- Seals a round cable where it leaves a small motor's encoder cover.
- Datum: the cable's axis and the cover's rear face.
- Cable: 5 mm jacket, threaded through before it is plugged in.
- Opening in the cover: 10.4 mm wide, floor 3.5 mm below the axis, open at the top; a pocket 1.6 mm deep inside the rear face.
- A lid closes the opening from above, its underside 4.1 mm over the axis.
- Behind the rear face, two clamp halves form a 6.4 mm round seat, 1.4 mm long, about the cable.
- Target IP55; warm motor, some oil. 12,000 a year.

The part has to seal on three sides, under a lid and round a jacket at once, so it is a soft block that closing the lid compresses. Nitrile stands oil and warmth, and a simple pressed mould forms it.

The block fills the opening's width of 10.4 mm and is 1.5 mm thick, to drop into the pocket. It is 8.5 mm high, while the closed opening measures 7.6 mm. The lid thus squeezes it by 0.9 mm, a tenth at the sides. At the cable the place of the hole counts too, because the clamp holds the jacket 1 mm above the floor. A block that only reached the floor would have 1 mm of rubber in that gap, unsqueezed, and could leak there, while 2.5 mm went into 1.6 mm above the cable. The block therefore sits 0.3 mm lower about its hole and collar. The rubber is squeezed by about a quarter both above the cable (2.2 mm into 1.6 mm) and below it (1.3 mm into 1 mm).

A collar runs 1.4 mm out along the cable. It is 6.8 mm across and goes into the 6.4 mm seat, so the clamp presses it onto the jacket as a second seal. The hole matches the 5 mm jacket, which lets the cable be threaded through by hand.

The model, in CadQuery:

```python
"""Encoder grommet."""

import cadquery as cq

LEAD_IN = 0.3
COVER_WALL = 1.5
OUTLET_TOP = 18
ENCODER_LEAD_D, ENCODER_LEAD_Y = 5, 13.9
WINDOW_W = 10.4
SILL_Y = 10.4
COLLAR_SEAT_D, COLLAR_SEAT_L, COLLAR_SQUEEZE, GROMMET_SQUEEZE = 6.4, 1.4, 0.2, 0.9
FLOOR_SQUEEZE = 0.3  # the share of the grommet's squeeze that lies below the lead

# Drawn free; the lid squeezes it by a tenth at its sides, and by about a quarter above and below the lead
height = OUTLET_TOP + GROMMET_SQUEEZE - SILL_Y
grommet = (
    cq.Workplane("XY")
    .center(0, SILL_Y - FLOOR_SQUEEZE - ENCODER_LEAD_Y + height / 2)
    .rect(WINDOW_W, height)
    .extrude(COVER_WALL)
    .edges("|Z")
    .fillet(LEAD_IN)
    .faces(">Z")
    .workplane(origin=(0, 0, 0))
    .hole(ENCODER_LEAD_D)
)

# The collar that the two clamp halves squeeze onto the jacket
collar = (
    cq.Workplane("XY")
    .circle(COLLAR_SEAT_D / 2 + COLLAR_SQUEEZE)
    .circle(ENCODER_LEAD_D / 2)
    .extrude(-COLLAR_SEAT_L)
)

result = grommet.union(collar, clean=False)
```
